- Mounts the main switch in the plastic lid of a floating robot. The lid's wall is too thick and uneven for the switch's catches.
- The switch is a standard snap-in rocker: body 19 x 12.7 with square corners, bezel 21 x 15, made for a 1 mm panel.
- Datum: the switch's centre. The lid is cut out 21.5 x 13.4 there and has a 3.4 hole at X ±14.5, each with a stop ring 7 across.
- A sponge gasket lies between this part and the lid and must run unbroken round cut-out and rings.
- No leak path may open through the two fixing points.
- A wet thumb presses with 5 N. Ten a year.

The catches decide the thickness: 1 mm, in 316 so that it stays stiff and needs no paint at the edges they grip.

I laser cut the opening to 19.2 x 13. Its corners are only R0.2, because the body's corners are square and a larger radius would hold it off. The bezel still covers the opening by about 1 mm all round.

The outline is 40 x 18. That leaves the gasket 2 mm beyond each stop ring and 2.3 beside the lid's cut-out, narrow but unbroken. The plate has no screw holes: two M3 studs are welded to its underside afterwards, over the lid's holes, so the top face stays whole and water has no way in there. Stainless takes such welds well.

CAD program (build123d, mm):

```python
"""Switch plate."""

from build123d import *

CLEAR = {2: 2.4, 3: 3.4, 4: 4.5, 5: 5.5, 6: 6.6}  # clearance holes, ISO 273 medium
SWITCH_OPENING = (19.2, 13)
SWITCH_PLATE = (40, 18)
SWITCH_PLATE_T = 1
SWITCH_CORNER_R = 0.2
size = SWITCH_PLATE
radius = 1
thickness = SWITCH_PLATE_T
holes = ()
opening = RectangleRounded(*SWITCH_OPENING, SWITCH_CORNER_R)

with BuildPart() as plate:
    with BuildSketch():
        RectangleRounded(*size, radius)
        if opening:
            add(opening, mode=Mode.SUBTRACT)
        if holes:
            with Locations(*holes):
                Circle(CLEAR[2] / 2, mode=Mode.SUBTRACT)
    extrude(amount=thickness)

result = plate.part
```
